A surgical holder arm stands on a column beside the operating table. This part joins the column to the table's side rail.

1. Rail: 25 mm high, 10 mm thick, with a free end. Spacers up to 15 mm high hold it at mid-height on the side away from the column.
2. Datum: the column's flat face, 50 mm wide, its centreline, and a level line z = 0. The rail lies from z = 18 to 43.
3. Four M6 x 20 cap screws enter from the rail's side into a 10 mm nut plate behind the column's 3 mm wall, at 14 mm either side of centre, z = 9 and 51.
4. An M8 stud with a hand knob comes through the column 9 mm off centre, to the left as seen from the knob (x = -9), at z = 30.5. It must lock the rail.
5. Load: 9 kg and a tilting moment of 35 N m in any upright plane.
6. It must not lift or rock off when the knob is slack.
7. Five a year.

Staying on while slack rules out a hook over the top of the rail. I close the clamp round the rail with a T-slot, slid on from the free end. The slot is 10.4 x 25.3 mm, and its 16 mm mouth lets the spacers pass and leaves lips of about 4.5 mm over the rail's edges.

It is one milled block of 6061 aluminium, 50 x 32 x 60 mm. The lips are 9.6 mm thick. Both push the rail the same way, so one lip and the stud, 10.3 mm apart, bear the rocking: 35 N m puts 3.4 kN on each. That loads the 17 mm arm behind the lip, beside the counterbores, with only about 22 MPa.

The back is 12 mm thick and takes the M8 thread for the stud, which presses the rail outward against both lips at once. The cap screws sit in 11 mm counterbores above and below the slot, deep enough to leave 5.5 mm under their heads, so the M6 x 20 screws reach right through the nut plate.

The part in CadQuery (millimetres):

```python
"""Rail clamp. Slides on from the rail's end and closes round it, above and below; the rail's spacers pass between its lips.
The knob reaches through the column and presses the rail on both lips"""

import cadquery as cq

CLEAR = {3: 3.4, 4: 4.5, 5: 5.5, 6: 6.6, 8: 9}
RAIL_H = 25
RAIL_T = 10
JAW_W = 50
JAW_T = 32
JAW_H = 60
JAW_BACK, JAW_TOP, JAW_GAP, JAW_SLOT_T, JAW_SLOT_H = 12, 43, 16, RAIL_T + 0.4, RAIL_H + 0.3
RAIL_KNOB_Y = 9
RAIL_KNOB_Z = JAW_TOP - RAIL_H / 2
JAW_SCREWS, JAW_BORE_D, JAW_BORE_FLOOR = [(x, z) for x in (-14, 14) for z in (9, 51)], 11, 5.5


clamp = (
    cq.Workplane("XY")
    .box(JAW_W, JAW_T, JAW_H, centered=(True, False, False))
    .edges("|Y")
    .fillet(3)
)

slot = (
    cq.Workplane("YZ")
    .moveTo(JAW_BACK, JAW_TOP - JAW_SLOT_H)
    .rect(JAW_SLOT_T, JAW_SLOT_H, centered=False)
    .extrude(JAW_W / 2, both=True)
)
gap = (
    cq.Workplane("YZ")
    .moveTo(JAW_BACK, RAIL_KNOB_Z - JAW_GAP / 2)
    .rect(JAW_T, JAW_GAP, centered=False)
    .extrude(JAW_W / 2, both=True)
)
clamp = clamp.cut(slot).cut(gap)

clamp = (
    clamp.copyWorkplane(cq.Workplane("ZX", origin=(0, JAW_T, 0)))
    .pushPoints([(z, x) for x, z in JAW_SCREWS])
    .cboreHole(CLEAR[6], JAW_BORE_D, JAW_T - JAW_BORE_FLOOR)
)

knob_hole = cq.Workplane("ZX").moveTo(RAIL_KNOB_Z, -RAIL_KNOB_Y).circle(4).extrude(JAW_BACK)
clamp = clamp.cut(knob_hole)

result = clamp
```
